Needed 800 times a year, this is one side of a plate reader's light-tight chamber, warmed to 60 °C; it stands between a floor plate and a deck, both 6 mm thick with their inner faces 100 mm apart, and shares the 60 N weight of the optics with three other walls. Along its length, from the chamber's middle with the rear positive, M4 × 14 screws enter from below and above at −206, 0 and 206 mm. Dowels 4 mm thick and 12 mm long at 150 mm, above and below, help to line the deck up with the floor, and the front and rear walls, whose outer faces lie at ±222 mm, end 2 mm from its inner face with foam between.

The height between floor and deck is what must be right, so I saw this wall from aluminium flat bar and mill it to 100 mm. A bent sheet would be lighter, but it has no edge to take a screw and a dowel.

The thickness follows from the fixings: 8 mm leaves 2 mm on each side of an M4 thread or a 4 mm dowel. The screws reach 14 − 6 = 8 mm into the wall, two diameters, and the threads are 9 mm deep. The dowel holes are reamed to 3.97 mm and 8 mm deep; the pins press in by 6 mm and stand out 6, the plates' full thickness.

At 444 mm long, the wall ends flush with the outer faces of the front and rear walls. Its inner face stays plain, which gives the corner foam a flat seat. It is black anodised against stray light.

The model, in CadQuery:

```python
"""Right wall."""

import cadquery as cq

BAR_T = 8
BAR_H = 100
FORE = -230
AFT = 198
SIDE_HOLES = (-206, 0, 206)
DOWEL = 4
DOWEL_ALONG = 150
PITCH = {4: 0.7}
PRESS = 0.03


def holes(body, face, along, d, depth):
    """Blind holes in the middle of the bar's thickness, at these places along it."""
    return (
        body.faces(face)
        .workplane(origin=(0, 0, 0))
        .pushPoints([(s, 0) for s in along])
        .hole(d, depth)
    )


def tapped(body, face, along, d, depth):
    """Blind thread, with the tap drill running on beyond it."""
    body = holes(body, face, along, d, depth)
    return holes(body, face, along, d - PITCH[d], depth + 2 * PITCH[d])


wall = cq.Workplane("XY").box(AFT - FORE + 2 * BAR_T, BAR_T, BAR_H, centered=(True, True, False))

for face in (">Z", "<Z"):
    wall = tapped(wall, face, SIDE_HOLES, 4, 9)
    wall = holes(wall, face, [DOWEL_ALONG], DOWEL - PRESS, 8)

result = wall
```
